We need the flared front of a toy dart gun's barrel, 60,000 a year. Measure s backward from its front face along the bore; sizes in mm.

Behind it, at s = 21, comes a collar 45 across with a socket 42.6 wide and 3.1 deep, cemented on. In front, a coloured ring 33 across butts at s = 0; it has a socket 27.16 wide at its mouth, 27.0 at its floor and 6 deep, and is cemented too. Inside, a PVC tube, 16 outside and 14 inside, ends at s = 3 and must be held centred there. Foam darts of 12.7 fly out at about 15 m/s and must meet no edge.

Children lean on this end with up to 34 N, and in a fall it may strike first. Nothing limits its outside, but the buyer wants it to look heavy and machined.

ABS cements well to its neighbours and takes knocks, and at this number it is moulded. The widest place is the crown, 45 mm at s = 21, so the mould parts there and everything else tapers away from it.

A thin cone rises from 32 mm at the front to the crown. Twelve ribs on it run up to the crown's edge, which gives the heavy look and stiffens the cone. Solid ribs would be too thick: at s = 17 a rib is 6.2 mm wide and the plastic under its top would be 3.7 mm thick, against 1.4 mm in the cone, so its face would sink and the part would cool slowly. So each rib is cored from behind by a pocket that starts at s = 4, 2 mm wide, is 3.5 mm wide at s = 17 and runs on out through the rear spigot. Started there, it leaves 1.5 mm of plastic behind the rib's sloping front. Its roof lies 1.5 mm under the rib's top until it is 19.8 mm from the axis, and from there rises only to 19.9 mm at the spigot's end, so that the core draws out; that leaves 2.4 mm at the thickest place of a rib, where a slight sink may still show.

Three seats lie on one axis. At the back a spigot 42.3 mm across and 3 mm long enters the collar, with room for cement. In front a spigot of 27 mm, 5 mm long, carries the ring. Inside, a sleeve narrows from 16.3 to 16.1 mm and centres the tube. Its floor is at s = 2.9, and the hole beyond is 14.6 mm at the floor and 14.7 mm at the front, which also gives it draft. A hole of 14 mm, the same as the tube's bore, would be too tight: the tube has 0.1 mm of play in the sleeve, so its end can sit 0.05 mm off the axis, and then an edge would face the dart. The floor still stops the tube with a land 0.7 mm wide.

CAD program (build123d, mm):

```python
"""Muzzle. The bore lies on the y axis; the front face, s = 0, is at y = -196, and s runs toward +y."""

from math import radians, tan
from build123d import *

WALL = 1.25
FINE_DRAFT = 0.6
MUZZLE_Y = (-196, -156)
CROWN_Y = -175
CROWN_R = 22.5
MUZZLE_RIBS = 12
RING_R = 16.5
MOUTH_R = 10.5
BORE_TUBE, BORE_TUBE_WALL, BORE_TUBE_Y = 16, 1, (-193, -58)


def point(axis, station, u, v):
    """A point at a station along an axis; u and v are the two other coordinates, in the order x, y, z."""
    return Vector({"x": (station, u, v), "y": (u, station, v), "z": (u, v, station)}[axis])


def oblong(u0, u1, v0, v1, about=(0, 0)):
    return [(about[0] + u, about[1] + v) for u, v in ((u0, v0), (u1, v0), (u1, v1), (u0, v1))]


def grown(outline, by):
    """A polygon with every side moved outward."""
    turn = 1 if sum(a[0] * b[1] - a[1] * b[0] for a, b in zip(outline, outline[1:] + outline[:1])) > 0 else -1
    corners = []
    for a, b, c in zip(outline[-1:] + outline[:-1], outline, outline[1:] + outline[:1]):
        m, n = Vector(b[1] - a[1], a[0] - b[0]).normalized(), Vector(c[1] - b[1], b[0] - c[0]).normalized()
        out = (m + n) * (turn * by / (1 + m.dot(n)))
        corners.append((b[0] + out.X, b[1] + out.Y))
    return corners


def gain(length, draft=FINE_DRAFT):
    return abs(length) * tan(radians(draft))


def lofted(axis, *sections):
    """Flat faces through (station, outline) sections whose sides are parallel."""
    rings = [[point(axis, station, *p) for p in outline] for station, outline in sections]
    sides = [(near[k - 1], near[k], far[k], far[k - 1]) for near, far in zip(rings, rings[1:]) for k in range(len(near))]
    return Solid(Shell([Face(Wire.make_polygon(corners)) for corners in (rings[0], rings[-1], *sides)])).fix()


def tapered(axis, outline, small, big, draft=FINE_DRAFT):
    """A drafted extrusion: the outline lies at station small and grows toward station big."""
    return lofted(axis, (small, outline), (big, grown(outline, gain(big - small, draft))))


def turned(axis, profile, centre=(0, 0)):
    """A body of revolution from (station, radius) corners."""
    section = Face(Wire.make_polygon([point(axis, s, centre[0], centre[1] + r) for s, r in profile]))
    return Solid.revolve(section, 360, Axis(point(axis, 0, *centre), point(axis, 1, 0, 0)))


def around(count, *bodies, axis=Axis.Z, start=0):
    return [body.rotate(axis, start + 360 * k / count) for k in range(count) for body in bodies]


front, neck, tube, seat = MUZZLE_Y[0], MOUTH_R + 3, BORE_TUBE / 2, CROWN_R - WALL - 0.1
ribs = turned("y", [(front + 1.5, RING_R - 1), (front + 3, RING_R + 1.8), (CROWN_Y - 4, CROWN_R - 0.3), (CROWN_Y - 1, CROWN_R - 0.2), (CROWN_Y - 1, CROWN_R - 2.4)])
rib = ribs.intersect(tapered("y", oblong(-2.2, 2.2, 10, 30), front, CROWN_Y, 3)).solid()
# Cores a rib from behind: the roof lies 1.5 under the rib's top, then stays low enough to run out through the spigot
pockets = turned("y", [(front + 4, RING_R - 2), (front + 4, RING_R + 0.58), (front + 13.8, CROWN_R - 2.7), (CROWN_Y + 3, CROWN_R - 2.6), (CROWN_Y + 3, RING_R - 2)])
pocket = pockets.intersect(tapered("y", oblong(-0.77, 0.77, 10, 30), front, CROWN_Y + 4, 3.3)).solid()
with BuildPart() as muzzle:
    add(turned("y", [(front - 5, MOUTH_R + 1.5), (front - 5, neck - 0.06), (front, neck), (front, RING_R - 0.3), (CROWN_Y - 2.2, CROWN_R - 2.1), (CROWN_Y - 1.5, CROWN_R - 0.1),
                     (CROWN_Y, CROWN_R), (CROWN_Y, seat), (CROWN_Y + 3, seat - 0.05), (CROWN_Y + 3, seat - 1.2), (CROWN_Y - 2, CROWN_R - 3.5), (front + WALL, RING_R - 1.5),
                     (front + WALL, tube + 1.5), (front + 7, tube + 1.4), (front + 7, tube + 0.15), (BORE_TUBE_Y[0] - 0.1, tube + 0.05),
                     (BORE_TUBE_Y[0] - 0.1, tube - BORE_TUBE_WALL + 0.3), (front, tube - BORE_TUBE_WALL + 0.35), (front, MOUTH_R + 1.4)]))  # the hole is wider than the tube's bore
    add(around(MUZZLE_RIBS, rib, axis=Axis.Y, start=180 / MUZZLE_RIBS))
    add(around(MUZZLE_RIBS, pocket, axis=Axis.Y, start=180 / MUZZLE_RIBS), mode=Mode.SUBTRACT)

result = muzzle.part
```
